The rover model carries a plain rod antenna, upright on a small steel bracket.

1. The rod's foot passes through a 4.3 mm hole in a 0.8 mm plate and is held by two M4 nuts, one above and one below, each 2 mm high.
2. Below the plate's top face there are 10.2 mm down to a screw head. The foot must not touch it.
3. Above the upper nut the rod should be smooth and stand at least 30 mm tall.
4. The upper nut goes on from the foot's end, before the rod is fitted.
5. A finger may push the tip sideways with 1 N.
6. Children may be near: no sharp tip.
7. It lives indoors, and must not rust from handling.

Yearly need: 30,000.

A length of threaded rod would hold, but the visible part has to be smooth. I use C10C wire 3.55 mm thick, the size from which an M4 thread is rolled. The thread rises to 4 mm on the foot, and the rest stays as drawn, with no turning.

The rod is 40 mm long. Its thread takes 7 mm: the two nuts and the plate need 4.8, and 2.2 mm stands out below. With the thread ending at the upper nut's top, 33 mm of smooth rod shows above. The foot reaches 5 mm below the plate's top face, about half the room there.

A header cuts the wire, rounds the tip to 0.3 mm and points the foot in one blow, so the nuts start easily. The thread is then rolled and the part zinc plated.

A 1 N push gives 33 N mm at the nut. Over the shank's 4.4 mm³ that is under 8 MPa.

CAD program (build123d, mm):

```python
"""Antenna. It stands on z = 0, the foot's end; the plate's top face lies at z = 5."""

from build123d import *

LEAD_IN = 0.3
ANTENNA_D, ANTENNA_L, ANTENNA_THREAD = 3.55, 40, 7  # the shank has the size that M4 is rolled from
THREAD_D = 4
TIP = 0.45

with BuildPart() as part:
    Cylinder(ANTENNA_D / 2, ANTENNA_L, align=(Align.CENTER, Align.CENTER, Align.MIN))
    Cylinder(THREAD_D / 2, ANTENNA_THREAD, align=(Align.CENTER, Align.CENTER, Align.MIN))  # M4
    ends = part.edges().filter_by(GeomType.CIRCLE).sort_by(Axis.Z)
    fillet(ends[-1], LEAD_IN)
    chamfer(part.edges().filter_by(GeomType.CIRCLE).sort_by(Axis.Z)[0], TIP)

result = part.part
```
